- Sets the opening of a pipe wrench: turned by the thumb, it moves the jaw's shank lengthwise and then holds it.
- Shank: flat, 11.5 mm thick, threaded on its two narrow edges only. Right-hand trapezoidal thread, 19 mm outside, 4 mm pitch, grooves 2 mm deep and 1.6 mm wide at the root, 15° flanks, 0.5 mm fillets in the root corners.
- Window in the iron housing: 15 mm along the shank. Its front wall is 12.4 mm from the shank's axis; the rear is open for the thumb.
- Worst pull along the shank: 30 kN, onto the window's upper face.
- The shank can sit 1° out of square to that face under load.
- Gritty, wet and oily; used with gloves. 50,000 a year.

Thirty kilonewtons on an interrupted thread rules out a soft nut. This one is C45, turned from bar, then hardened, tumbled and blackened.

It is 14 mm wide, which leaves 1 mm in the window, and 24 mm across, 0.4 mm clear of the front wall. About three full turns engage. Each touches the flat shank along some 23 mm, 1.6 mm deep, so the flanks see 30,000 / (3 × 23 × 1.6) = about 270 MPa with the shank square. At 1° out, one edge of the shank takes the whole pull, and its flanks see twice that, about 540 MPa. So the nut is to be hardened to 40–45 HRC, where C45 yields at about 1,000 MPa or more.

The 15.75 mm bore keeps the nut's crests off the shank's root fillets, so the flanks carry the load. The thread has 0.4 mm of backlash. That leaves room for grit and hardening distortion, and lets the nut tip the last degree to lie flat.

Two diamond-knurled bands give a gloved thumb its grip, with a plain groove between them. Both ends are chamfered. The thread still runs out into the end faces with a thin edge, which tumbling only dulls.

The part in CadQuery (millimetres):

```python
"""Nut."""

from math import ceil, radians, tan
import cadquery as cq

PITCH = 4
THREAD_ROOT = 1.6
FLANK = 15
THREAD_END = 20
NUT_D, NUT_W, NUT_CHAMFER = 24, 14, 1
NUT_BORE, NUT_THREAD_D = 15.75, 19.5  # its crests clear the shank's fillets, so that the flanks bear
GROOVE_W, GROOVE_DEPTH = 3, 0.5
KNURL_STARTS, KNURL_PITCH, KNURL_DEPTH, KNURL_ROOT = 40, NUT_W / 8, 0.4, 0.2


def thread_groove(root_r, mouth_r, end, length):
    """The turns of a right-handed trapezoidal groove about x, which ends on the +z side at x = end."""
    root, mouth = THREAD_ROOT / 2, THREAD_ROOT / 2 + abs(mouth_r - root_r) * tan(radians(FLANK))
    turn = (
        cq.Workplane("XZ")
        .polyline([(root_r, -root), (mouth_r, -mouth), (mouth_r, mouth), (root_r, root)])
        .close()
        .sweep(cq.Wire.makeHelix(PITCH, PITCH, root_r), isFrenet=True)
        .val()
    )
    return [
        turn.moved(cq.Location(cq.Plane((end - (k + 1) * PITCH, 0, 0), (0, 0, 1), (1, 0, 0))))
        for k in range(ceil(length / PITCH))
    ]


r, bore, end, c, sunk = NUT_D / 2, NUT_BORE / 2, NUT_W / 2, NUT_CHAMFER, 0.05
diamond = (
    cq.Workplane("YZ", origin=(r - KNURL_DEPTH - sunk, 0, 0))
    .polygon(4, KNURL_PITCH - KNURL_ROOT + 2 * sunk)
    .extrude(KNURL_DEPTH + sunk - 0.01, taper=35)
)
places = [
    cq.Location((0, 0, row * KNURL_PITCH / 2), (0, 0, 1), (k + (row + 1) / 2) * 360 / KNURL_STARTS)
    for row in range(2, 8)
    for k in range(KNURL_STARTS)
]

# half of the diamond-knurled rim, from the middle of the groove
rim = (
    cq.Workplane("XZ")
    .polyline([
        (r - c, 0),
        (r - GROOVE_DEPTH, 0),
        (r - GROOVE_DEPTH, GROOVE_W / 2),
        (r, GROOVE_W / 2 + GROOVE_DEPTH),
        (r + c, end / 2),
        (r, end - c),
        (r - c, end),
    ])
    .close()
    .revolve(360, (0, 0, 0), (0, 1, 0))
)
band = (
    cq.Workplane("XY")
    .cylinder(NUT_W + c, r - KNURL_DEPTH)
    .union(cq.Workplane("XY").newObject([diamond.val().moved(place) for place in places]))
    .intersect(rim)
)
# Both knurled bands, mirrored about the middle of the groove.
band = band.mirror("XY", union=True).rotate((0, 0, 0), (0, 1, 0), 90).translate((-end, 0, 0))

nut = (
    cq.Workplane("YZ")
    .circle(r - c)
    .circle(bore)
    .extrude(-NUT_W)
    .edges(cq.selectors.RadiusNthSelector(0))
    .chamfer(c)
)
groove = thread_groove(NUT_THREAD_D / 2, bore - 0.3, THREAD_END % PITCH + 1.5 * PITCH, NUT_W + 2 * PITCH)
nut = cq.Workplane(obj=nut.val().cut(*groove)).union(band)

result = nut
```
